The bed is the fixed beam of a hand-lever sheet shear. Measure x from its left end, height from its underside, and forward from its upright back face.

- Lower blade: on top, 145.6 mm high, x = 70 to 590, reaching 42 mm forward and 8 mm behind the back face. M10 screws at x = 120, 260, 400 and 540, 17 mm forward.
- Stop block: 19 × 41.3 mm, on top, centred at x = 46, 39 mm forward; M6 screws 30 and 48 mm forward.
- Pivot boss: 50 mm diameter, front to back, at x = 51, height 85.
- Pivot pad: 12.7 mm plate around the boss, welded to the web's front and under the top flange, x = 0 to 96, height 54 to 136.5.
- Back-gauge screw: M10 at x = 560, height 117.
- Cross bars: 51 mm wide, underneath at x = 33 and 557.
- On the back: stop plate, x = 93 to 147, height 15 to 101; 19 mm post, x = 173, height 42.5.

Loads: 4.3 kN down on the blade, 8.3 kN across the pivot. We build 1,000 a year.

A rolled channel gives a flat top for the blade, a flat underside for the stand and an upright web for the pivot, all in one sawn length. I take S235, 146 × 60 mm with 9.5 mm walls, 590 mm long and open to the front. The 60.3 mm flange just holds the stop block, which ends 59.6 mm forward.

The web stands close under the cutting edge, so the load doesn't hang on the flange's free side. Between the cross bars, 4.3 kN at mid-span bends the beam about 0.01 mm.

A rolled face isn't flat enough for a blade, so 0.5 mm is milled off the top. That leaves 9.0 mm of flange for the M10 and M6 threads. The boss hole is 50.3 mm, an easy fit for a part that will be welded in. The back-gauge hole is tapped through the web.

The part in CadQuery (millimetres):

```python
"""Bed. The back of the web on z = 0, the flanges towards +z, the underside on y = 0."""

import cadquery as cq

M6 = 6
M10 = 10
STAND_H = 600
BED_L, BED_H, BED_W = 590, 146.05, 60.325
BED_WALL = 9.525
SEAT_CUT = 0.5  # milled off the top flange
BED_TOP = STAND_H + BED_H - SEAT_CUT
PLUG_AT = cq.Vector(560, 717)
PIVOT_X, PIVOT_Z = 51, 685
BOSS_HOLE = 50.3
BOSS_FLANGE = 9
THRUST_T = 5
SPOT_DEPTH = 0.5
REBATE = 4
ARM_Y = BOSS_FLANGE + THRUST_T - SPOT_DEPTH  # front face
UPPER_T = 9.1
LOWER_L = 520
LOWER_W = 50.6
LOWER_PITCH = 140
BLADE_SCREWS = (-1.5, -0.5, 0.5, 1.5)  # pitches from the middle
GAP, TOE_GAP = 0.14, 0.02
UPPER_Y = ARM_Y + REBATE - UPPER_T
LOWER_AT = cq.Vector(BED_L - LOWER_L / 2, UPPER_Y - (GAP + TOE_GAP) / 2 - LOWER_W / 2, BED_TOP)
LOWER_HOLES = [n * LOWER_PITCH for n in BLADE_SCREWS]
BLOCK_AT = cq.Vector(46, -39, BED_TOP)
BLOCK_HOLES = (-9, 9)
SEAT_HOLES = {M10: [(LOWER_AT.x + x, LOWER_AT.y) for x in LOWER_HOLES], M6: [(BLOCK_AT.x, BLOCK_AT.y + y) for y in BLOCK_HOLES]}

top = BED_H - SEAT_CUT
bed = cq.Workplane("XY").box(BED_L, top, BED_W, centered=False)
bed = bed.cut(
    cq.Workplane("XY", origin=(0, BED_WALL, BED_WALL))
    .box(BED_L, BED_H - 2 * BED_WALL, BED_W, centered=False)
)
for (x, z), d in ((PIVOT_X, PIVOT_Z), BOSS_HOLE), ((PLUG_AT.x, PLUG_AT.y), M10):
    bed = bed.cut(cq.Workplane("XY").center(x, z - STAND_H).circle(d / 2).extrude(BED_WALL))
for thread, places in SEAT_HOLES.items():
    bed = bed.cut(
        cq.Workplane("XZ", origin=(0, top, 0))
        .pushPoints([(x, -y) for x, y in places])
        .circle(thread / 2)
        .extrude(BED_WALL)
    )

result = bed
```
